- Holds a 50 mL tube upright and houses its magnets. 2,000 a year; one mould slide.
- Datum: tube axis, 7 mm below the tip; z along the axis, y rearward.
- Tube: 8 mm tip, 70 degree cone, 29.3 mm body. Front view at least 20 mm wide up to z 101.
- Liner: 0.5 mm U, 30.4 mm inside, open forward, z 5 to 103.8.
- Steel yoke with magnets, 230 g: a U standing at z 5, x ±22.5, y -8.5 to 18.5, inner faces x ±20 and y 16.
- Lid at z 104; spigot 48.1 mm wide, y -9.7 to 20.1.
- Base deck: tilted 5 degrees, rising rearward, 2 mm below the datum. Its kerb, x ±23, y -5 to 19, tops out at z 3.2. Channel 15 x 6 mm.
- Thread-forming screws 2.9 x 13 from below, 8.5 mm past the deck: (±12.5, 0.5), (±16.7, 12.7).
- 20 N sideways at z 106.
- Spills drain forward.

One ABS moulding does the holding and the housing. A single core from above forms the inside and the one slide forms the window. The walls are 1.8 mm with 0.5 degree of draft inside and out, so they stay even and lead the yoke in.

The window is 25.5 mm wide at its sill and about 27 mm at the top, narrower than the tube, which therefore cannot fall out. The well's floor is raised for the liner to wrap round. It slopes 6 degrees, which is 1 degree toward the window once the tower leans. A 70 degree seat takes the tip, with a 2.5 mm drain below it.

The sideways push makes about 2,060 N mm at the kerb. Four 6 mm posts take the screws down to the deck, and the floor rests on the kerb. The rear posts also rise 5 mm above the floor to centre the yoke with 0.3 mm of play. A tapered key leads the tower into the channel.

CAD program (CadQuery, mm):

```python
"""Tower."""

import cadquery as cq
from math import cos, radians, sin, tan

TUBE_D = 29.3
CONE_L = 15
TIP_D = 8
FLARE = (TUBE_D - TIP_D) / 2 / CONE_L
CHANNEL_H = 6
PLAY = 0.2
SCREW_L = 13
PILOT_D = 2.35
CLEAR_D = 3.4
BOSS_D = 6
GRIP = 4.5  # from each head to its boss
PILOT_L = SCREW_L - GRIP + 1
TOWER_W, TOWER_D, TOWER_H, TOWER_R = 50, 32.5, 104, 2  # at the underside; it widens upward with the draft
FRONT, LEAN = 11.5, 5
BACK = TOWER_D - FRONT
MID_Y = TOWER_D / 2 - FRONT
WINDOW_W, SILL_H, BLEND = 25.5, 7.5, 0.6
KEY_W, KEY_TIP, KEY_FRONT = 14.6, 8.4, -7
SKIN, FLOOR_Z, DRAFT, GLUE = 1.8, 5, 0.5, 0.05
SKIRT_H = FLOOR_Z - SKIN
SLOPE = tan(radians(DRAFT))
BORE_D = 30.4  # tube 50 hole
LINER_T = 0.5
LINER_R = 1
TIP_Z = 7
SEAT_Z, DRAIN_D, FALL = 4.5, 2.5, 1
MAGNET_T = 4
STEEL_PLAY = 0.3
POLE_X = BORE_D / 2 + LINER_T + STEEL_PLAY
YOKE_X, YOKE_Y = POLE_X + MAGNET_T, POLE_X
FRONT_POST = (12.5, 0.5)
POST_TOP = 10
REAR_POST = [inside - STEEL_PLAY - BOSS_D / 2 for inside in (YOKE_X, YOKE_Y)]
POSTS = [(side * x, y) for x, y in (FRONT_POST, REAR_POST) for side in (-1, 1)]
AXIS_RISE = BACK * sin(radians(LEAN)) + PLAY
TOWER_SCREWS = [(x, y, y * tan(radians(LEAN)) - AXIS_RISE) for x, y in POSTS]


def leaning(y, z, angle):
    """A plane through (0, y, z) that rises toward the back."""
    return cq.Plane((0, y, z), (1, 0, 0), (0, -sin(radians(angle)), cos(radians(angle))))


WELL_FLOOR = leaning(-FRONT, SILL_H, LEAN + FALL)
DECK = leaning(0, -AXIS_RISE / cos(radians(LEAN)), LEAN)


def above(plane, offset=0):
    """All the space above a plane."""
    return cq.Workplane(plane).workplane(offset=offset).rect(3 * TOWER_H, 3 * TOWER_H).extrude(2 * TOWER_H)


def hanging(y, z):
    """A level workplane that extrudes downward."""
    return cq.Workplane(cq.Plane((0, y, z), (1, 0, 0), (0, 0, -1)))


def pin(d, z0, z1, grow=-1):
    """A drafted round, d across at z0, that narrows (or with grow=1 widens) toward z1."""
    height = abs(z1 - z0)
    return cq.Workplane(
        obj=cq.Solid.makeCone(
            d / 2, d / 2 + grow * height * SLOPE, height, cq.Vector(0, 0, z0), cq.Vector(0, 0, z1 - z0)
        )
    )


def pilot(depth):
    """A screw's pilot hole with its lead-in."""
    lead_in = cq.Solid.makeCone(CLEAR_D / 2, PILOT_D / 2 - PLAY, 1.2, cq.Vector(0, 0, -PLAY))
    return pin(PILOT_D, 0, depth).union(cq.Workplane(obj=lead_in))


def tower_outline(inset=0, z=0):
    """The tower's outline at height z, set in by inset."""
    inset -= z * SLOPE
    return (
        cq.Sketch()
        .rect(TOWER_W - 2 * inset, TOWER_D - 2 * inset)
        .vertices()
        .fillet(max(TOWER_R - inset, 1.5))
    )


def tower_block(inset=0, bottom=0):
    return (
        hanging(MID_Y, TOWER_H)
        .placeSketch(tower_outline(inset, TOWER_H))
        .extrude(TOWER_H - bottom, taper=DRAFT)
    )


def well_outline(grow=0, front=TOWER_D, z=0):
    """A U round the tube that opens to the front."""
    r = BORE_D / 2 + grow
    return (
        cq.Workplane("XY", origin=(0, 0, z))
        .moveTo(r, 0)
        .threePointArc((0, r), (-r, 0))
        .lineTo(-r, -front)
        .lineTo(r, -front)
        .close()
    )


def tower_room():
    """The inside, round the well's raised floor and the two rear posts, which centre the yoke."""
    stud = pin(BOSS_D, FLOOR_Z, POST_TOP).faces(">Z").edges().chamfer(1)
    floor = well_outline(-GLUE, z=FLOOR_Z).extrude(SILL_H, taper=DRAFT).cut(above(WELL_FLOOR))
    # The upright edges where the floor's sides meet the front wall
    corners = cq.selectors.BoxSelector(
        (-BORE_D, -FRONT, FLOOR_Z + 0.5), (BORE_D, -FRONT + 2 * SKIN, SILL_H - 0.5)
    )
    room = tower_block(SKIN, FLOOR_Z).cut(floor).edges(corners).fillet(LINER_R + LINER_T)
    for x, y in POSTS[2:]:
        room = room.cut(stud.translate((x, y, 0)))
    return room


def tower_underside():
    """The room inside the skirt and under the well's floor, round the tip's seat."""
    skirt = (
        cq.Workplane("XY", origin=(0, MID_Y, 0))
        .placeSketch(tower_outline(SKIN))
        .extrude(SKIRT_H, taper=DRAFT)
    )
    return (
        well_outline(-SKIN, FRONT - SKIN)
        .extrude(2 * SILL_H, taper=DRAFT)
        .cut(above(WELL_FLOOR, -SKIN))
        .union(skirt)
        .cut(tip_seat(SKIN))
    )


def tip_seat(grow=0):
    """The cone of 70 degrees that centres the tube's tip, or with grow the boss round it."""
    radius = TIP_D / 2 - (TIP_Z - SEAT_Z) * FLARE + grow / 2
    return cq.Workplane(
        obj=cq.Solid.makeCone(radius, radius + SILL_H * FLARE, SILL_H, cq.Vector(0, 0, SEAT_Z - grow))
    )


def window():
    return (
        hanging(-FRONT, TOWER_H)
        .rect(WINDOW_W + 2 * (TOWER_H - SILL_H) * SLOPE, 3 * SKIN)
        .extrude(TOWER_H, taper=DRAFT)
        .intersect(above(WELL_FLOOR))
        .faces("<Z")
        .edges("not |X")
        .fillet(BLEND)
    )


depth = AXIS_RISE + CHANNEL_H + 1
rib_x = (TOWER_W - SKIN) / 2
key = (
    cq.Workplane("XZ")
    .polyline(
        [
            (-rib_x, SILL_H),
            (-rib_x, 0),
            (-KEY_W / 2, 0),
            (-KEY_TIP / 2, -depth),
            (KEY_TIP / 2, -depth),
            (KEY_W / 2, 0),
            (rib_x, 0),
            (rib_x, SILL_H),
        ]
    )
    .close()
    .extrude(FRONT)
    .intersect(
        hanging(KEY_FRONT + SKIN / 2, SILL_H).rect(TOWER_W, SKIN).extrude(SILL_H + depth, taper=DRAFT)
    )
    .intersect(above(DECK, PLAY - CHANNEL_H))
)

tower = tower_block().faces("<Z").edges().fillet(BLEND).cut(tower_underside())
# A cross rib with the tapered key that leads the tower into the base's channel
tower = tower.union(key)
# Posts that take the screws
for x, y in POSTS:
    tower = tower.union(pin(BOSS_D, SILL_H, -depth).translate((x, y, 0)).intersect(above(DECK)))
# The inside, the window, and the tip's seat
tower = tower.cut(tower_room()).cut(window()).cut(tip_seat()).cut(pin(DRAIN_D, SEAT_Z, 0, grow=1))
for place in TOWER_SCREWS:
    tower = tower.cut(pilot(PILOT_L).translate(place))
tower = (
    tower.faces("<Y")
    .edges()
    .filter(lambda e: abs(e.Center().x) < BORE_D / 2 and e.Center().z > 1)
    .fillet(BLEND)
)

result = tower
```
